This part connects the shin tube of a prosthetic leg to the standard pyramid on the foot. z is measured up from the centre of the pyramid's dome.

- Dome: 28 mm radius, rising from a flat 46 mm across at z 21.5. Pyramid: 16.5 mm wide at its top, z 38, with flanks at 14° and rounded corners within a 20 mm circle.
- Four M8 x 16 set screws, at right angles, press squarely on the flanks at z 34. The pyramid tilts up to 7° fore-and-aft or sideways.
- Tube: aluminium, 34 mm outside, 29.5 mm bore, lower end at z 43.5, where the bore has a 0.8 mm chamfer. An O-ring lies in a rebate at its outer edge.
- Strain gauges inside the tube begin at z 93, and must stay dry at 0.3 bar.
- Load at push-off: 1,500 N, with 173 N m of bending at the tube's end.
- The set screws are retightened many times.
- The joint with the tube is permanent.
- 300 a year.

Retightening the set screws many times would wear out threads in aluminium, so this is 420 steel, toughened to 34 HRC. It is turned from both ends, and the four M8 holes are tapped in a jig, tilted by 14° to stand square on the flanks.

The seat touches the dome between 12 and 15 mm radius. Above it the bore widens to 14.4 mm radius, so that the pyramid clears it at 7°. At that tilt the lower rim all but touches the flat round the dome, which ends the tilt there.

The tube goes over a hollow spigot, 44.5 mm long, since a long fit lowers the pressure that the bending causes. It ends at z 88, 5 mm short of the gauges. With a 25.5 mm bore it sees 173 N m / 1,135 mm³ = 152 MPa at its root, which has a 0.8 mm radius. It is ground 0.07 mm over the tube's bore, then shrunk and bonded in, down to a shoulder that also closes the O-ring's rebate. A 2.5 mm floor keeps water out of the tube.

CAD program (FreeCAD, mm):

```python
"""Tube receiver."""

from math import cos, pi, radians, sin, tan
import FreeCAD as App
import Part
from FreeCAD import Vector

PYRAMID_TOP = 38
PYRAMID_W = 16.5
FLANK = 14
SET_SCREW_Z = 34
SET_SCREW_L = 16
RECEIVER_SEAT = [(15, 23.7), (12, 25.35), (12, 27), (14.4, 37)]  # r, z
TUBE_BORE = 29.5
TUBE_GRIP = 0.07
TUBE_SEAT = 43.5
SPIGOT_TOP = 88
SPIGOT_ROOT_R = 0.8
SPIGOT_R = (TUBE_BORE + TUBE_GRIP) / 2
TUBE_RECEIVER = [(16.5, 23.7), (19, 25), (21.3, 35), (23, 37.5), (23, 38.5), (18, TUBE_SEAT), (SPIGOT_R, TUBE_SEAT), (SPIGOT_R, SPIGOT_TOP - 1.5), (SPIGOT_R - 0.5, SPIGOT_TOP)]
RECEIVER_DEPTH, SPIGOT_FLOOR, SPIGOT_BORE = 40.5, 43, 25.5


def turned(outside, inside):
    """Revolves a section given as its outside and its bore, both as r, z from the bottom up."""
    points = [Vector(r, 0, z) for r, z in [*outside, *reversed(inside)]]
    face = Part.Face(Part.makePolygon(points + points[:1]))
    return face.revolve(Vector(0, 0, 0), Vector(0, 0, 1), 360)


def set_screw_holes():
    """The holes of a receiver's four set screws, which stand square on the pyramid's flanks."""
    tip = PYRAMID_W / 2 - (PYRAMID_TOP - SET_SCREW_Z) * tan(radians(FLANK))
    outward = Vector(cos(radians(FLANK)), 0, -sin(radians(FLANK)))
    head = Vector(tip, 0, SET_SCREW_Z) + outward * SET_SCREW_L
    hole = Part.makeCylinder(8 / 2, SET_SCREW_L - 0.5, head, outward * -1)
    return [hole.rotated(Vector(0, 0, 0), Vector(0, 0, 1), turn) for turn in range(0, 360, 90)]


part = turned(TUBE_RECEIVER, [*RECEIVER_SEAT, (RECEIVER_SEAT[-1][0], RECEIVER_DEPTH), (0, RECEIVER_DEPTH), (0, SPIGOT_FLOOR), (SPIGOT_BORE / 2, SPIGOT_FLOOR), (SPIGOT_BORE / 2, SPIGOT_TOP)])
spigot_root = [e for e in part.Edges if abs(e.CenterOfMass.z - TUBE_SEAT) < 1e-4 and abs(e.Length - 2 * pi * SPIGOT_R) < 1e-3]
part = part.makeFillet(SPIGOT_ROOT_R, spigot_root)
part = part.cut(set_screw_holes())

result = part
Part.show(result)
```
